- Carries the rotor of a small brushless motor and centres its propeller. Torque doesn't pass through it.
- Heights from the mounting face. Two ball bearings, bore 2 mm, inner ring 3 mm across, at 0 to 2.5 and 9 to 11.5 mm. The shaft must slide into them by hand.
- On the upper bearing lie a 0.3 mm washer and an O-ring of 0.8 mm cord, to be squeezed by 0.15 mm.
- Bell hub: bore 2 H6, from 12.9 to 16 mm.
- Propeller above it, with a 1.5 mm bore.
- Under the lower bearing: a 0.3 mm washer, then a 0.4 mm retaining clip for a 1.5 mm groove.
- Thrust 4.5 N upward, at 42,000 rpm.
- 12,000 a year.

Running fits on a 2 mm shaft need a hard, true surface that doesn't rust. So it is 420 stainless steel, turned from both ends, hardened and ground.

The lower part is 1.99 mm and slides through the bearings. The seat for the bell is 2.015 h5, which is 0.005 to 0.015 mm tight in the bore. The seat wouldn't pass the bearings, so the shaft is pressed into the bell from below first, and the finished rotor is then lowered into the motor.

A collar, 3 mm across and 0.45 mm thick, stops the bell at 12.9 mm. Its underside at 12.45 mm squeezes the O-ring, which preloads the bearings. The collar is no wider than the inner ring.

Thrust pulls the clip up against the lower bearing. The bell itself is held against thrust only by its press fit, so it goes in with retaining compound. On top, a 1.5 mm pilot, 3 mm long, centres the propeller.

The part in FreeCAD (millimetres):

```python
"""Motor shaft."""

import FreeCAD as App
import Part
from FreeCAD import Vector

FIT = 0.2
STATOR_H = 6
STATOR_Z = 5.5
BEARING_BORE = 2
RACE_D = 3
JOURNAL_D = BEARING_BORE + 0.015
TUBE_TOP = STATOR_Z + STATOR_H
BELL_TOP = 16
BELL_HUB_Z = 12.9
SHAFT_D = BEARING_BORE - 0.01  # slides into the bearings by hand
SHAFT_END, PILOT_D, PILOT_L, LEAD_IN, GROOVE_D, GROOVE_W, CLIP_T, SHIM_T = -1.6, 1.5, 3, 0.5, 1.5, 0.45, 0.4, 0.3
CORD, SQUEEZE = 0.8, 0.15  # an O-ring under the shaft's collar takes up the end play and preloads the bearings
COLLAR_Z = TUBE_TOP + SHIM_T + CORD - SQUEEZE
GROOVE_Z = -SHIM_T - CLIP_T


def shaft_profile():
    """The shaft is pressed into the bell from below, up to its collar."""
    r, seat, groove, end = SHAFT_D / 2, JOURNAL_D / 2, GROOVE_Z + GROOVE_W, BELL_TOP + PILOT_L
    return [(0, SHAFT_END), (r - FIT, SHAFT_END), (r, SHAFT_END + FIT), (r, GROOVE_Z), (GROOVE_D / 2, GROOVE_Z), (GROOVE_D / 2, groove), (r, groove), (r, COLLAR_Z), (RACE_D / 2, COLLAR_Z),
            (RACE_D / 2, BELL_HUB_Z), (seat, BELL_HUB_Z), (seat, BELL_TOP - LEAD_IN), (PILOT_D / 2, BELL_TOP), (PILOT_D / 2, end - FIT), (PILOT_D / 2 - FIT, end), (0, end)]


points = [Vector(x, 0, z) for x, z in shaft_profile()]
profile = Part.Face(Part.makePolygon(points + points[:1]))
result = profile.revolve(Vector(0, 0, 0), Vector(0, 0, 1), 360)
Part.show(result)
```
